When a prosthetic finger grips, its lead screw pulls toward the fingertip. This part stops the screw's bearing, and passes outside pulls on the finger into the palm. Datum: screw axis, y toward the back of the hand.

- Behind it: a thrust bearing of 10 mm outside diameter, in a motor housing 12.6 mm wide that reaches from y = -7.3 to 11.8.
- In front: the finger housing, 12.2 mm wide. It is open round the screw over a width of 6.6 mm, and from y = -2 toward the palm over 8.6 to 10.4 mm.
- The screw's 5 mm journal turns through it without touching.
- Two M2 screws pass at x = ±3.4, y = 9.3.
- The printed nylon palm can support it beyond 6.25 mm on either side of the axis, out to 9.5 mm.
- Loads: 323 N from the bearing, held by the finger housing; 60 N outside pull, taken by the palm.
- Length is scarce: 1.5 mm at most.
- Quantity: 600 a year.

Two load paths meet here, and both suit a flat plate. I cut it by laser from 1 mm stainless 304, inside the 1.5 mm allowed.

- The bearing's 323 N presses the plate on the finger housing, which supports it beside and behind the screw; toward the palm the plate spans the housing's channel. The 5.8 mm hole clears the 5 mm journal by 0.4 mm all round.
- Two ears widen the plate to 16.4 mm and reach into the palm. Each takes 30 N of the outside pull. With a lever of about 1.1 mm and a section of 7 x 1 mm, that is 33 / 1.17 = 28 MPa.
- The ears are 7 mm long, so the pressure on the palm's nylon is only about 2 MPa.
- The rest of the outline follows the motor housing, with 2.2 mm holes for the two screws, so the three parts clamp as one stack.

The part in CadQuery (millimetres):

```python
"""Thrust plate. The origin lies 3 mm from the screw axis, toward the back of the hand; z points to the fingertip."""

import cadquery as cq

GAP = 0.4  # round the turning journal
MOTOR_W = 12
MOTOR_H = 10
BEARING_ID = 5
SCREW_Y = -3
LUG_X = 3.4
LUG_Y = 6.3
LUG_BACK = 8.8
THRUST_T = 1
THRUST_EAR = 8.2
THRUST_EAR_Y = (-9, -2)
SLEEVE_WALL = 1.3
SLEEVE_HALF, SLEEVE_FRONT = MOTOR_H / 2 + SLEEVE_WALL, SCREW_Y - MOTOR_W / 2 - SLEEVE_WALL
M2_CLEAR = 2.2


def flange_outline():
    """The outline of the motor housing, with the holes for the two screws."""
    return (
        cq.Sketch()
        .push([(0, (SLEEVE_FRONT + LUG_BACK) / 2)])
        .rect(2 * SLEEVE_HALF, LUG_BACK - SLEEVE_FRONT)
        .reset()
        .vertices()
        .fillet(1.5)
        .reset()
        .push([(LUG_X, LUG_Y), (-LUG_X, LUG_Y)])
        .circle(M2_CLEAR / 2, mode="s")
        .reset()
    )


# two ears pass the finger's pull into the palm
ears = (
    cq.Workplane("XY")
    .center(0, sum(THRUST_EAR_Y) / 2)
    .rect(2 * THRUST_EAR, THRUST_EAR_Y[1] - THRUST_EAR_Y[0])
    .extrude(THRUST_T)
    .edges("|Z")
    .fillet(0.8)
)

journal = cq.Workplane("XY").center(0, SCREW_Y).circle(BEARING_ID / 2 + GAP).extrude(THRUST_T)

plate = (
    cq.Workplane("XY")
    .placeSketch(flange_outline())
    .extrude(THRUST_T)
    .union(ears)
    .cut(journal)
)

result = plate
```
